We need insulation between the copper and the iron in each stator slot of a 330 V servo motor. Seen from the motor's axis, a slot runs from 36.2 to 55 mm radius. It widens from 6.2 to 12.8 mm, with 1 mm radii at the bottom, and is 120 mm long. A separate wedge will close the 2.5 mm mouth on the bore side.

Each slot holds 80 enamelled wires of 1.0 mm, which bend sharply sideways after they leave it. The sheet steel's end edges are sharp. The winding runs at about 110 °C, a cut-out opens at 135 °C, and everything is varnished afterwards. There are 18 slots in a motor, so 36,000 pieces a year.

A film takes the least room from the copper, so this is polyester, die cut and folded to the slot. At 0.25 mm it costs about 13 mm² of a 178 mm² slot, or 7%.

It lines both flanks and the bottom and stays open at the mouth, where the wires go in and the wedge follows. The folds follow the slot's 1 mm radii, so the film lies flat on the iron.

The length is 126 mm. The 3 mm that stands out at each end keeps the bending wires off the sharp steel and adds a surface path from copper to core.

Polyester suits 110 °C. Its usual rating is 130 °C, though, and the cut-out opens 5 K above that, so ageing near the trip point has to be tested.

CAD program (build123d, mm):

```python
"""Slot liner."""

from math import cos, radians, tan
from build123d import *

STACK_L = 120
SLOTS = 18
TOOTH_W = 6.5
SLOT_FROM = 36.2
SLOT_TO = 55
SLOT_R = 1
LINER_T = 0.25
CUFF = 3


def slope(angle):
    return tan(radians(angle))


def slot_half_width(r):
    return r * slope(180 / SLOTS) - TOOTH_W / 2 / cos(radians(180 / SLOTS))


def slot_section(inset, near=SLOT_FROM):
    """A slot from near outward, less inset at its flanks and bottom."""
    far = SLOT_TO - inset
    half = [slot_half_width(r) - inset / cos(radians(180 / SLOTS)) for r in (near, far)]
    with BuildSketch() as section:
        Polygon((near, -half[0]), (far, -half[1]), (far, half[1]), (near, half[0]), align=None)
        fillet(section.vertices().group_by(Axis.X)[-1], SLOT_R - inset)
    return section.sketch


with BuildPart() as liner:
    extrude(slot_section(0), STACK_L + 2 * CUFF)
    extrude(slot_section(LINER_T), STACK_L + 2 * CUFF, mode=Mode.SUBTRACT)

result = liner.part
```
